At a robot's shoulder this piece turns with the reducer's output and carries the upper arm. Datum: the shoulder axis, where it crosses the arm's centreline. The output face lies 47 mm to one side: Ø100 rim, six M10 threads on a 34 mm radius in two groups of three, one in front and one behind, 32° apart in each. The arm's tube starts 124 mm up: flange Ø128, spigot Ø92 × 4, sixteen M5 on Ø112, one Ø4 dowel on the same circle, midway between the rearmost screw and the next one toward the reducer. A cable conduit with an M32 × 1.5 gland enters from behind, 84 mm up, and its leads go on up the tube. The joint peaks at 612 N m. A fixed Ø19 steel pin, 68 mm from the axis, must stop the swing at 122° forward and 72° back, through 5 mm rubber pads, with 12 kN. With the arm upright the pin stands in front of the axis, 33.75° below the horizontal, and it ends 6 mm short of the output face's plane. The reducer's fixed case, Ø116, ends 5 mm short of that plane, and its screw heads, on the pin's circle, 20 mm short. Old grease from the reducer should be let out here. 300 a year.

A round hub has to flow into a round neck at right angles, hollow for cables. That is a cored sand casting in A356, milled on its seats, with about 9 mm of wall round the hub.

The M10 screws can only be reached from inside, so the outer side has a Ø104 opening that passes heads and key. They clamp 18 mm of metal. At 612 N m the joint must carry 612 / 0.034 = 18 kN by friction. Six M10 at 25 kN each, with a friction of 0.15, give 22 kN.

Two lugs are cast beside the hub, and the track between them is milled, because the stop angles depend on those flanks and a cast face isn't true enough. The lugs stand 16 mm high and the pads are bonded to them. A round boss at the rear takes the gland, and a plugged M6 thread in the middle of the hub is the grease outlet.

The model, in CadQuery:

```python
"""Shoulder housing."""

import math
import cadquery as cq

ARM_X = -157  # the upper arm stands beside the forearm's plane
DRAFT = 1.2
SLOPE = math.tan(math.radians(DRAFT))
STOCK = 2.5  # on cast faces that are machined
OVER = 6  # a cast body runs this far past a machined face before it is trimmed
LEAD = 0.6  # lead-in chamfer
EDGE_BREAK = 0.5  # on the castings' cut edges that a hand meets
PITCH = {3: 0.5, 4: 0.7, 5: 0.8, 6: 1.0, 8: 1.25, 10: 1.5, 32: 1.5}
CLEAR = {3: 3.4, 4: 4.5, 5: 5.5, 6: 6.6, 8: 9, 10: 11, 16: 18}
SINK = {4: 7.5, 6: 11, 8: 14, 10: 18}  # counterbores
DOWEL, DOWEL_LENGTH = 4, 12
DOWEL_PRESS = 0.01
BUFFER_T = 5  # of the stops' rubber pads, 90 Shore A
MARK = 3  # zero marks: a pair across each joint finds the motor's turn, and its encoder the angle within that turn
X, Y, Z = cq.Vector(1, 0, 0), cq.Vector(0, 1, 0), cq.Vector(0, 0, 1)


def facing(origin, normal, across=None):
    if across is None:
        across = Y if abs(normal.x) > 0 else X
    return cq.Plane(origin, across, normal)


def polar(radius, angle):
    return radius * math.cos(math.radians(angle)), radius * math.sin(math.radians(angle))


def circle(d, count, start=0):
    return [polar(d / 2, start + 360 * k / count) for k in range(count)]


def drilled(face, points, d, depth):
    return cq.Workplane(face).workplane(offset=0.5).pushPoints(points).circle(d / 2).extrude(-depth - 0.5)


def clearance(face, points, size, depth, sink):
    return drilled(face, points, CLEAR[size], depth + 0.5).union(drilled(face, points, SINK[size], sink))


def tapped(face, points, size, depth, through=False):
    if through:
        return drilled(face, points, size, depth + 0.5)
    pitch = PITCH[size]
    return drilled(face, points, size, depth).union(drilled(face, points, size - pitch, depth + 2 * pitch))


def reamed(face, points, d, depth):
    return drilled(face, points, d, depth).union(drilled(face, points, round(d - 0.2, 1), depth + 1))


def recess(face, d, depth, lead=0):
    tool = cq.Workplane(face).workplane(offset=0.01).circle(d / 2).extrude(-depth - 0.01)
    if lead:
        tool = tool.union(cq.Workplane(obj=cq.Solid.makeCone(d / 2 + lead + 0.01, d / 2 - 0.1, lead + 0.11, face.origin + face.zDir * 0.01, face.zDir * -1)))
    return tool


def skim(face, d, height=2 * OVER):
    """A face machined flat, d across."""
    return cq.Workplane(face).circle(d / 2).extrude(height)


def turn(profile, on):
    """Revolves an (r, z) profile about the z of a plane."""
    solid = cq.Workplane("XZ").polyline(profile).close().revolve(360, (0, 0, 0), (0, 1, 0)).val()
    return cq.Workplane(obj=solid.moved(cq.Location(on)))


def break_rim(face, d):
    """Chamfers the edge of a round face, d across."""
    return turn([(d / 2 - EDGE_BREAK - 1, 1), (d / 2 + 1, 1), (d / 2 + 1, -EDGE_BREAK - 1)], face)


def section(z, x0, x1, half, n, side=False):
    """The outline across Z at z: x0 to x1 wide, half high to each side. n: 2 an ellipse, 3 full, 5 nearly square; flat flanks lean in by the draft."""
    x, wide, edges = (x0 + x1) / 2, (x1 - x0) / 2, []
    lean = SLOPE * half * min(n - 2, 1)
    for high in (half, -half):
        turns = [k * math.pi / 400 for k in range(401)]
        rise = [abs(math.sin(t)) ** (2 / n) if 0 < k < 400 else 0 for k, t in enumerate(turns)]
        across = [math.copysign(abs(math.cos(t)) ** (2 / n), math.cos(t)) for t in turns]
        fine = [cq.Vector(x + (wide - lean * r) * u, high * r, z) for u, r in zip(across, rise)]
        run = [0]
        for a, b in zip(fine, fine[1:]):
            run.append(run[-1] + (b - a).Length)
        points = [fine[0]]
        for k in range(1, 16):
            s = run[-1] * k / 16
            i = sum(r <= s for r in run) - 1
            points.append(fine[i] + (fine[i + 1] - fine[i]) * ((s - run[i]) / (run[i + 1] - run[i])))
        points.append(fine[-1])
        ways = [cq.Vector(-lean, way * high, 0).normalized() * (run[-1] / 16) for way in (1, -1)]
        edges.append(cq.Edge.makeSpline(points, tangents=ways, parameters=list(range(17)), scale=False))
    if side:
        edges[1] = cq.Edge.makeLine(cq.Vector(x0, 0, z), cq.Vector(x1, 0, z))
    return cq.Wire.assembleEdges(edges)


def even(rows, count=20):
    """Rows at even steps, on curves that pass through the given ones, start level and never overshoot."""
    steps = [b[0] - a[0] for a, b in zip(rows, rows[1:])]
    rates = [[(v - u) / h for u, v in zip(a, b)] for a, b, h in zip(rows, rows[1:], steps)]
    slopes = [[1] + [0] * (len(rows[0]) - 1), *([2 * p * q / (p + q) if p * q > 0 else 0 for p, q in zip(a, b)] for a, b in zip(rates, rates[1:])), rates[-1]]
    out = []
    for i in range(count):
        s, k = i * sum(steps) / (count - 1), 0
        while k < len(steps) - 1 and s > steps[k]:
            s, k = s - steps[k], k + 1
        t, h = s / steps[k], steps[k]
        out.append([(1 + 2 * t) * (1 - t) ** 2 * a + t * (1 - t) ** 2 * h * p + t * t * (3 - 2 * t) * b + t * t * (t - 1) * h * q for a, b, p, q in zip(rows[k], rows[k + 1], slopes[k], slopes[k + 1])])
    return out


def knuckle(rows):
    """A ring about the x axis that flows into a neck along z. Rows: (from the axis, x0, x1, half width, fullness)."""
    neck = cq.Solid.makeLoft([section(*r) for r in even(rows)])
    ring = cq.Solid.revolve(cq.Face.makeFromWires(section(*rows[0], side=True)), 180, cq.Vector(0, 0, 0), cq.Vector(-1, 0, 0))
    return cq.Workplane(obj=neck).union(cq.Workplane(obj=ring))


CYCLO_FLANGE = 16
CYCLO_BODY = 116
CYCLO_OUT = 100
CYCLO_OUT_Z = 42
CYCLO_CIRCLE, CYCLO_SCREWS = 136, 16
CYCLO_HOLES = circle(CYCLO_CIRCLE, CYCLO_SCREWS, 180 / CYCLO_SCREWS)
SLEEVE_AT = CYCLO_HOLES[-2]
CYCLO_OUT_HOLES = [polar(34, side + spread) for side in (0, 180) for spread in (-32, 0, 32)]  # two groups of three M10
WIDE_BORE = 29
GLAND = 32
GLAND_BOSS = 46
UPRIGHT_R = 80
UPRIGHT_FACE = -84
J2_SEAT_X = UPRIGHT_FACE + CYCLO_FLANGE
OUT_GRIP = 18  # under the heads of the M10 screws
SLEEVE_D = 19
TUBE_FLANGE_D, TUBE_FLANGE = 128, 8
TUBE_SPIGOT, TUBE_SPIGOT_LENGTH = 92, 4
TUBE_CIRCLE, TUBE_COUNT = 112, 16


def tube_seat(face, depth):
    """Spigot bore, threads and dowel hole for a tube's flange; the face's x lies on a flute."""
    return (
        recess(face, TUBE_SPIGOT, TUBE_SPIGOT_LENGTH + 0.5, LEAD),
        tapped(face, circle(TUBE_CIRCLE, TUBE_COUNT), 5, depth),
        reamed(face, [polar(TUBE_CIRCLE / 2, -180 / TUBE_COUNT)], DOWEL - DOWEL_PRESS, DOWEL_LENGTH - TUBE_FLANGE + 1),
    )


SHOULDER_TOP = 124
NECK_R = TUBE_FLANGE_D / 2
SHOULDER_ROWS = [(0, -38, 44, 80, 3), (25, -38, 46, 77, 3), (50, -40, 54, 69, 2.6), (72, -53, 62, 64.5, 2.2), (95, -NECK_R, NECK_R, NECK_R, 2), (SHOULDER_TOP + OVER, -NECK_R, NECK_R, NECK_R, 2)]
SHOULDER_ROOM = [(0, -23, 27, 71, 4), (25, -24, 27, 68, 4), (50, -29, 32, 60, 3.4), (72, -43, 39, 56, 2.5), (92, -52, 46, 54, 2), (104, -46, 46, 46, 2)]
SHOULDER_MOUTH, SHOULDER_HUB = 104, 113
J2_OUT_X = J2_SEAT_X - CYCLO_OUT_Z - ARM_X
SHOULDER_X = J2_OUT_X + 3
SHOULDER_FACE = facing((SHOULDER_X, 0, 0), X)
SHOULDER_RELIEF = skim(SHOULDER_FACE, CYCLO_BODY + 3, 20)
SHOULDER_SPIGOT = recess(SHOULDER_FACE, CYCLO_OUT, 3, LEAD)
BOLT_SINK = 7
BOLT_X = J2_OUT_X - OUT_GRIP - BOLT_SINK
BOLT_FACE = facing((BOLT_X, 0, 0), X * -1)
SHOULDER_BOLTS = clearance(BOLT_FACE, CYCLO_OUT_HOLES, 10, OUT_GRIP + BOLT_SINK, sink=BOLT_SINK)
SHOULDER_END = facing((0, 0, SHOULDER_TOP), Z, Y)
SHOULDER_SEAT = tube_seat(SHOULDER_END, 10)
SHOULDER_OUTLET_SEAT = recess(BOLT_FACE, SINK[6], BOLT_SINK)  # grease that the nipple puts in on the motor's side leaves here, after passing through the reducer
SHOULDER_OUTLET = tapped(facing((BOLT_X + BOLT_SINK, 0, 0), X * -1), [(0, 0)], 6, OUT_GRIP, through=True)
SHOULDER_MARK = drilled(facing((NECK_R + 1, 0, UPRIGHT_R + 5), X), [(0, 0)], MARK, 6)  # a pin in it points at the mark on the fixed ring round the reducer
GLAND_X, GLAND_Y, GLAND_Z = 28, 66, 84
SHOULDER_GLAND = facing((GLAND_X, GLAND_Y, GLAND_Z), Y)
SHOULDER_GLAND_SEAT = skim(SHOULDER_GLAND, GLAND_BOSS + 4), tapped(SHOULDER_GLAND, [(0, 0)], GLAND, 32, through=True)
SHOULDER_STOPS = (122, -72)
TRACK_R = UPRIGHT_R + 1
TRACK_CORNER = 5.5
LUG_HIGH = 16
SHOULDER_LUGS = [([(0, 50), (50, 51, 3), (50, 61, 3), (14, 79), (0, 79.5)], 40), ([(0, -28), (70, -29.5, 4), (61, -51), (36, -70.5, 8), (0, -71.5)], 8)]  # as cast: the outline in (y, z), and the x of its root
LUG_TOPS = skim(facing((SHOULDER_X + LUG_HIGH, 0, 0), X), 2 * TRACK_R, 4)  # they pass over the reducer's screws
RIM_WAY = cq.Vector(-math.sin(math.radians(40)), *polar(math.cos(math.radians(40)), -60))
SHOULDER_RIM_THREAD = tapped(facing(cq.Vector(-22, *polar(71.5, -60)) + RIM_WAY * 3, RIM_WAY, RIM_WAY.cross(X)), [(0, 0)], 5, 15, through=True)


def lug_flanks():
    """The faces that the pads lie on; the origin of each lies opposite the stop pin, here called the sleeve, at the foot of the lug."""
    sleeve = math.degrees(math.atan2(SLEEVE_AT[1], -SLEEVE_AT[0]))
    ways = [cq.Vector(0, *polar(1, sleeve - stop)) for stop in SHOULDER_STOPS]
    return [
        facing(SHOULDER_FACE.origin + way * (CYCLO_CIRCLE / 2) - X.cross(way) * (side * (SLEEVE_D / 2 + BUFFER_T)), X.cross(way) * side, way)
        for way, side in zip(ways, (1, -1))
    ]


def sleeve_track():
    """From one lug's flank round the front to the other's."""
    upper, lower = ([flank.toWorldCoords((u, 0)).toTuple()[1:] for u in (-SLEEVE_D - 4, TRACK_R)] for flank in lug_flanks())
    return (
        cq.Workplane(SHOULDER_FACE)
        .polyline([*upper, (-3 * TRACK_R, 0), *lower[::-1]])
        .close()
        .extrude(LUG_HIGH + OVER)
        .intersect(cq.Workplane(SHOULDER_FACE).circle(TRACK_R).extrude(LUG_HIGH + OVER))
        .edges("|X")
        .fillet(TRACK_CORNER)
    )


def gland_boss(length):
    return cq.Workplane(obj=cq.Solid.makeCone(GLAND_BOSS / 2 + length * 0.05, GLAND_BOSS / 2, length, cq.Vector(GLAND_X, GLAND_Y + STOCK - length, GLAND_Z), Y))


def shoulder_lug(plan, root):
    top = SHOULDER_X + LUG_HIGH + OVER / 2
    lug = cq.Workplane("YZ", origin=(root, 0, 0)).polyline([p[:2] for p in plan]).close().extrude(top - root)
    for p in plan:
        if len(p) == 3:
            corner = cq.selectors.NearestToPointSelector(((root + top) / 2, p[0], p[1]))
            lug = lug.edges("|X").edges(corner).fillet(p[2])
    return lug


def shoulder_body():
    hub = turn([(0, -24), (SHOULDER_HUB / 2 + 3, -24), (SHOULDER_HUB / 2, -6), (SHOULDER_HUB / 2, OVER), (0, OVER)], SHOULDER_FACE)
    body = knuckle(SHOULDER_ROWS).union(hub).union(gland_boss(40))
    for plan, root in SHOULDER_LUGS:
        body = body.union(shoulder_lug(plan, root))
    return body


def shoulder_room():
    return (
        knuckle(SHOULDER_ROOM)
        .union(cq.Workplane("XY", origin=(0, 0, SHOULDER_ROOM[-1][0] - 6)).circle(TUBE_SPIGOT / 2 - 3).extrude(60))
        .union(cq.Workplane("YZ", origin=(-10, 0, 0)).circle(SHOULDER_MOUTH / 2).extrude(-75))
        .union(cq.Workplane(obj=cq.Solid.makeCone(WIDE_BORE / 2 - 3, WIDE_BORE / 2, GLAND_Y / 2 + 2, cq.Vector(GLAND_X, 0, GLAND_Z), Y)))
    )


housing = shoulder_body().cut(shoulder_room()).cut(sleeve_track())
for tool in (
    skim(SHOULDER_END, 2 * NECK_R + 20),
    LUG_TOPS,
    SHOULDER_RELIEF,
    SHOULDER_SPIGOT,
    SHOULDER_BOLTS,
    *SHOULDER_SEAT,
    *SHOULDER_GLAND_SEAT,
    SHOULDER_RIM_THREAD,
    SHOULDER_OUTLET_SEAT,
    SHOULDER_OUTLET,
    SHOULDER_MARK,
    break_rim(SHOULDER_END, 2 * NECK_R),
    break_rim(SHOULDER_GLAND, GLAND_BOSS),
):
    housing = housing.cut(tool)

result = housing
```
